- Job: hold a switch's drive link to its contact carrier until a trip lever lets go, then swing free.
- Datum: the axis of the carrier's post, (y, z) in mm, with the latch engaged. x counts from the carrier's face at the foot of the post.
- Post: 3.4 mm diameter, 4.0 mm long.
- Link pin: 1.5 mm diameter at (0.1, 3.3). The link's bar starts at x = 4.35 mm.
- Trip lever: pivots at (-3.5, -7.2). Its hook meets the latch at (3.1, -3.9), overlaps by 0.8 mm and lies between x = 1.8 and 3.8 mm.
- Motion: 94° counter-clockwise after release, with the hook kept lifted all the way. At OFF it stands 17° clockwise of the engaged position.
- Load: 40 N push from the link, 160 N pull if contacts stick.
- -25 to +60 °C, flame-retardant.
- 1,000,000 a year.

The link's 40 N acts at 3.3 mm from the post and the hook, in the middle of its overlap, at 4.5 mm, so the hook carries at most 40 × 3.3/4.5 = 29 N. On 0.8 x 2 mm that is 18 MPa, which suits a moulding in glass-filled PA6.

The catch face is square to the line from the trip lever's pivot to the face's edge on the rim. The load, in the middle of the overlap, then passes 0.4 mm from that pivot and urges the lever toward release with 29 × 0.4 = 12 N mm. Friction holds the lever: the face is greased, and at a coefficient of about 0.1 and 7.3 mm from the pivot it gives 0.1 × 29 × 7.3 = 21 N mm.

Behind the face runs a rim of 5 mm radius over about 100°. After release the hook rides on it through the whole 94° swing, and drops in only when the latch is back.

The catch is 2 mm thick, in line with the hook. Round post and pin the part is 3.7 mm long, which keeps it square. The pin's eye is 3.6 mm across, and at 160 N its net section sees about 22 MPa.

The model, in OpenSCAD:

```openscad
// Latch, drawn as it stands at OFF, 17 degrees clockwise of engaged.
// The origin is on the trip lever's pivot, and the foot of the carrier's post is at x = 1.1.

$fn = 96;

DRAFT = 0.5;
PLAY = 0.1;
RUN = 0.15;
BOSS_X = 5.1;
LINK_D = 1.5;
POST_R = 8;
POST_ANGLE = 64;
POST_D = 3.4;
LATCH_ARM = 3.3;
LATCH_ANGLE = 72;
LATCH_EYE = 1.8;
LATCH_HUB = 5.4;
LATCH_R = 5;
LATCH_HEEL = -172;
CATCH_ANGLE = -52;
LATCH_SEAT = 17;  // degrees that the latch stands back from the hook at OFF: 0.55 at the link, so that it resets despite play
LEVER_X = [2.9, 4.9];
ARM_T = 2;
HUB_X = ARM_T / 2 + PLAY;

function at_angle(radius, angle, about = [0, 0]) = about + radius * [cos(angle), sin(angle)];

function bearing(point, start = [0, 0]) = atan2(point[1] - start[1], point[0] - start[0]);

function turned(point, angle, about = [0, 0]) =
    at_angle(norm(point - about), bearing(point, about) + angle, about);

POST = at_angle(POST_R, POST_ANGLE);
LATCH_PIN = at_angle(LATCH_ARM, LATCH_ANGLE, POST);
CATCH = at_angle(LATCH_R, CATCH_ANGLE, POST);

// Round boss from start down to end; it narrows that way by the draft angle.
module boss(diameter, centre, start, end) {
    height = start - end;
    translate([centre[0], centre[1], end])
        cylinder(h = height, r1 = diameter / 2 - height * tan(DRAFT), r2 = diameter / 2);
}

module bore(diameter, centre) {
    translate(centre)
        cylinder(h = BOSS_X, d = diameter);
}

face = [for (reach = [-2, 1.4])
    turned(at_angle(reach, bearing(CATCH) + 90, CATCH), -LATCH_SEAT, POST)];

module latch() {
    difference() {
        union() {
            translate([0, 0, LEVER_X[0]])
                linear_extrude(LEVER_X[1] - LEVER_X[0])
                    intersection() {
                        translate(POST)
                            circle(LATCH_R);  // the rim carries the trip lever's hook until the latch is back
                        polygon([POST, at_angle(2 * LATCH_R, LATCH_HEEL, POST), [0, 0], face[0], face[1], LATCH_PIN]);
                    }
            boss(LATCH_HUB, POST, LEVER_X[1], HUB_X + PLAY);
            boss(2 * LATCH_EYE, LATCH_PIN, LEVER_X[1], HUB_X + PLAY);
        }
        bore(POST_D + RUN, POST);
        bore(LINK_D + RUN, LATCH_PIN);
    }
}

// The profile lies in the YZ plane and rises along x.
rotate([90, 0, 90])
    latch();
```
